The gear on a servo's shaft, which tilts a drone's rotor pod through a larger wheel. 240 a year.

The wheel has 52 teeth of module 0.8, 20° pressure angle, in aluminium, each thinned by 0.05 for backlash, and its axis is 31.2 from the servo's. Count heights from the servo's collar: the wheel's faces lie at 0.4 and 7.4, and a fixed cover starts at 8.9.

The servo's output is a standard 25-tooth spline, 5.9 over the tips and 5.3 at the roots, 3.8 high, with an M3 thread in its end. An M3 button screw and a 7 mm washer hold the gear on.

At worst the pod takes 6.2 N m. It swings through 110° and back, with 0.1 of backlash wanted. The space is open to dust but stays dry.

The centre distance fixes the count: 2 × 31.2 / 0.8 − 52 = 26 teeth, a ratio of two. The pinion therefore carries 3.1 N m, which is 298 N at its 10.4 mm pitch radius.

With the full 7 mm of face, tooth bending is 298 / (7 × 0.8 × 0.346) = 154 MPa. Stainless 303 carries that, cuts cleanly and needs no coating. The blank is turned, broached for the spline and hobbed. The teeth are thinned by 0.05 mm, which gives half of the backlash.

The spline fits with 0.01 mm a side. A recess 9 mm wide and 3.6 mm deep in the outer face takes the washer and the screw's head, so neither comes near the cover. Its floor lies level with the end of the servo's spline, so the washer stops on the shaft and does not clamp the gear. With nothing under it, the gear can slide 0.4 mm down the spline and rub on the servo's fixed collar. A plastic shim washer, 6 mm bore, 12 mm outside and 0.3 mm thick, therefore goes on the spline before the gear; it leaves 0.1 mm of play.

CAD program (build123d, mm):

```python
"""Pinion. The servo's collar lies at z = -52.4, and z points away from the servo."""

import math
from build123d import *

MODULE = 0.8
PINION_TEETH = 26
BACKLASH = 0.1
GEAR_Z, PINION_RECESS = (-52, -45), 9  # a plastic shim 0.3 thick lies between the gear and the servo's collar
PLATE_Z = (-72, -64)
SERVO_TOP = 10
SERVO_COLLAR, SPLINE_D, SPLINE_ROOT, SPLINE_TEETH, SPLINE_H = 1.6, 5.9, 5.3, 25, 3.8
LOW = (Align.CENTER, Align.CENTER, Align.MIN)


def polar(r, degrees):
    return r * math.cos(math.radians(degrees)), r * math.sin(math.radians(degrees))


def gear_outline(teeth):
    """Teeth of 20 degrees, with a tooth on +x. Each flank is drawn as an arc close to the involute that the hob cuts."""
    pitch, step = MODULE * teeth / 2, 360 / teeth
    base, root, tip = pitch * math.cos(math.radians(20)), pitch - 1.25 * MODULE, pitch + MODULE
    involute = lambda r: math.degrees(math.sqrt(max(r / base, 1) ** 2 - 1) - math.acos(min(base / r, 1)))
    half = lambda r: math.degrees((math.pi * MODULE - BACKLASH) / 4 / pitch) + involute(pitch) - involute(r)
    flanks = [Edge.make_three_point_arc(*[polar(r, way * half(r)) for r in (root, pitch, tip)]) for way in (-1, 1)]
    lands = [Edge.make_line(polar(tip, -half(tip)), polar(tip, half(tip))), Edge.make_line(polar(root, half(root)), polar(root, step - half(root)))]
    return Face(Wire([edge.rotate(Axis.Z, k * step) for k in range(teeth) for edge in (flanks[0], lands[0], flanks[1], lands[1])]))


def spline_points(grow):
    """The 25-tooth spline of a standard servo."""
    return [polar((SPLINE_ROOT if k % 2 else SPLINE_D) / 2 + grow, 180 * k / SPLINE_TEETH) for k in range(2 * SPLINE_TEETH)]


def spline_top():
    return PLATE_Z[1] + SERVO_TOP + SERVO_COLLAR + SPLINE_H


with BuildPart() as pinion:
    with BuildSketch(Plane.XY.offset(GEAR_Z[0])):
        add(gear_outline(PINION_TEETH))
        Polygon(*spline_points(0.01), align=None, mode=Mode.SUBTRACT)
    extrude(amount=GEAR_Z[1] - GEAR_Z[0])
    with Locations((0, 0, spline_top())):
        Cylinder(PINION_RECESS / 2, 10, align=LOW, mode=Mode.SUBTRACT)

result = pinion.part
```
